- Steers a sliding door along its rail; one works on each side.
- Datum: the floor of the rail's channel, and the door's side face.
- The channel is 10.4 mm high. Its back lies 9 mm from the door's side.
- The rail's face stands 1 mm from the door's side. The door reaches 134 mm ahead of the pin and, with its flange, 139 mm behind it.
- Two of the door's rollers, 10 mm in diameter, run in the same channel, 126 mm ahead of the pin and 127 mm behind it.
- A steel pin, 3 mm in diameter, sticks 8 mm out of the door and carries the part along. The pin runs 6 mm above the channel floor and drops to 4 mm when the door settles on its seal. The part must not hinder that drop.
- Travel: 240 mm by hand, several times a day, with 20 N at the handle.
- The channel floor has cross joints where a spring leaf is let in flush.
- The rail is nickel-plated steel; no oil is wanted near the samples.
- 800 a year.

Dry sliding on plated steel calls for a plastic. At 800 a year a slim block in PA12, printed from powder and tumbled, needs no mould.

The block is 220 mm long, so it can't turn far in the channel. It is 10.1 mm high in a 10.4 mm channel. Its thickness is 8.4 mm in the 9 mm between door and channel back, which leaves 0.6 mm of side play on each side of the door. That keeps a straight door off the rails, which stand 1 mm away.

The length is there to keep the door from skewing. Over half the length of a 40 mm block the play would let the door turn by 0.6 / 20 = 0.03 rad, but the door's rear corner meets the rail at 1 / 139 = 0.007 rad, and steel then rubs on the plating. With 220 mm, and the slot in the middle, the door turns by 0.6 / 110 = 0.0055 rad at most, its corner moves 0.76 mm, and the block's ends stay about 11 mm clear of the rollers. A print this long can bow by half a millimetre or so. The channel's height leaves 0.3 mm for that, and about 1 N in the middle bends out the rest.

The pin passes through an upright slot, 3.3 mm wide and 5.9 mm high, centred 5 mm above the channel floor. The pin's centre can move from 3.55 to 6.45 mm there, while the door needs only 4 to 6 mm. So the door sinks freely and the shoe stays where it is. Chamfers of 1 mm on the top and bottom edges of both ends lead it over the joints in the floor.

CAD program (OpenSCAD, mm):

```openscad
// Guide shoe. z = 0 is the channel floor; x = 0 is the middle of the
// block's thickness, 4.5 mm from the door's side face.

$fn = 96;

SETTLE = 2;
ROLLER_D = 10;
SHOE_PIN_Z = 8;
CHANNEL_Z = [4, 14.4];

width = 8.4;
length = 220;  // keeps the door's corners off the rails
height = ROLLER_D + 0.1;
edge_chamfer = 1;
slot_d = 3.3;
slot_travel = SETTLE + 0.6;
slot_z = SHOE_PIN_Z + SETTLE / 2 - CHANNEL_Z[0];

// Side view of the block, with its four corners chamfered.
module block_profile() {
    translate([0, height / 2])
        hull() {
            square([length - 2 * edge_chamfer, height], center = true);
            square([length, height - 2 * edge_chamfer], center = true);
        }
}

// Upright slot for the pin.
module slot_profile() {
    translate([0, slot_z])
        hull()
            for (side = [-1, 1])
                translate([0, side * slot_travel / 2])
                    circle(d = slot_d);
}

rotate([90, 0, 90])
    linear_extrude(height = width, center = true)
        difference() {
            block_profile();
            slot_profile();
        }
```
